- In a hand winch that lets its load out tooth by tooth, this spring guides the lever's pawl into a tooth, then throws the holding pawl clear once that is unloaded.
- Rides on the holding pawl. Datum: that pawl's pivot, x along its flat seat.
- Seat: face at y = −16.5, x = 10 to 22, with two 3.7 mm holes at x = 16, 8.4 mm apart.
- Keep clear of a 16.4 mm coil round the pivot and of pawl fingers 34 mm apart.
- A 4 mm cross pin on the lever's pawl arrives at about (5, 22) and is to be led to about (17, 15), toward the drum.
- In normal pulling the pin passes on the drum side and must not touch.
- Turning the holding pawl clear takes about 140 N·mm.
- Oil, mud; 100,000 a year.

The pin has to be led some 14 mm, far too much for a short flat spring. So the strip starts on the seat, loops 185 degrees round the pivot at 17.3 mm inside radius, and arrives above it with a long, soft path. The loop clears the coil.

At its end a pocket of 3.2 mm radius opens upward to catch the 4 mm pin. As the loop bends, the pocket swings toward the drum and takes the pin with it. The short lip stays out of the pin's normal path.

I use 0.8 mm spring strip, 19 mm wide. It is formed soft over mandrels, then hardened and tempered. I estimate 50 N and 840 MPa at full bend. Even on a lever of only 10 mm about the pivot, 50 N turns the pawl with 500 N·mm, over three times what it needs. The force is still to be measured.

The model, in CadQuery:

```python
"""Release leaf."""

import math

import cadquery as cq

PAWL_R = 4.5
HOLD_BRIDGE = (10, 22)
HOLD_FOLD = -12
HOLD_FLOOR = HOLD_FOLD - PAWL_R
LEAF_T, LEAF_W, LEAF_CURL_X, LEAF_R, LEAF_CURL, LEAF_ARM = 0.8, 19, 2, 17.3, 185, 1.5
POCKET_R, POCKET_BEND, POCKET_LIP = 3.2, 100, 1.5
LEAF_RIVET_HOLE = 3.7
LEAF_RIVET_X = 16
LEAF_RIVET_Z = 4.2


def polar(center, radius, angle, along=0):
    """Point at radius and angle about center, moved along the counterclockwise tangent."""
    a = math.radians(angle)
    return (
        center[0] + radius * math.cos(a) - along * math.sin(a),
        center[1] + radius * math.sin(a) + along * math.cos(a),
    )


curl_end = 270 - LEAF_CURL
curl_mid = 270 - LEAF_CURL / 2
pocket_start = curl_end - 180
pocket_mid = pocket_start + POCKET_BEND / 2
pocket_end = pocket_start + POCKET_BEND

curl = (LEAF_CURL_X, HOLD_FLOOR + LEAF_T + LEAF_R)
pocket = polar(curl, LEAF_R + LEAF_T + POCKET_R, curl_end, -LEAF_ARM)

leaf = (
    cq.Workplane("XY")
    .moveTo(HOLD_BRIDGE[1], HOLD_FLOOR)
    .lineTo(LEAF_CURL_X, HOLD_FLOOR)
    .threePointArc(polar(curl, LEAF_R + LEAF_T, curl_mid), polar(curl, LEAF_R + LEAF_T, curl_end))
    .lineTo(*polar(pocket, POCKET_R, pocket_start))
    .threePointArc(polar(pocket, POCKET_R, pocket_mid), polar(pocket, POCKET_R, pocket_end))
    .lineTo(*polar(pocket, POCKET_R, pocket_end, POCKET_LIP))
    .lineTo(*polar(pocket, POCKET_R + LEAF_T, pocket_end, POCKET_LIP))
    .lineTo(*polar(pocket, POCKET_R + LEAF_T, pocket_end))
    .threePointArc(
        polar(pocket, POCKET_R + LEAF_T, pocket_mid),
        polar(pocket, POCKET_R + LEAF_T, pocket_start),
    )
    .lineTo(*polar(curl, LEAF_R, curl_end))
    .threePointArc(polar(curl, LEAF_R, curl_mid), (LEAF_CURL_X, HOLD_FLOOR + LEAF_T))
    .lineTo(HOLD_BRIDGE[1], HOLD_FLOOR + LEAF_T)
    .close()
    .extrude(LEAF_W / 2, both=True)
)

rivet_holes = (
    cq.Workplane("XZ")
    .pushPoints([(LEAF_RIVET_X, LEAF_RIVET_Z), (LEAF_RIVET_X, -LEAF_RIVET_Z)])
    .circle(LEAF_RIVET_HOLE / 2)
    .extrude(-HOLD_FLOOR)
)

result = leaf.cut(rivet_holes)
```
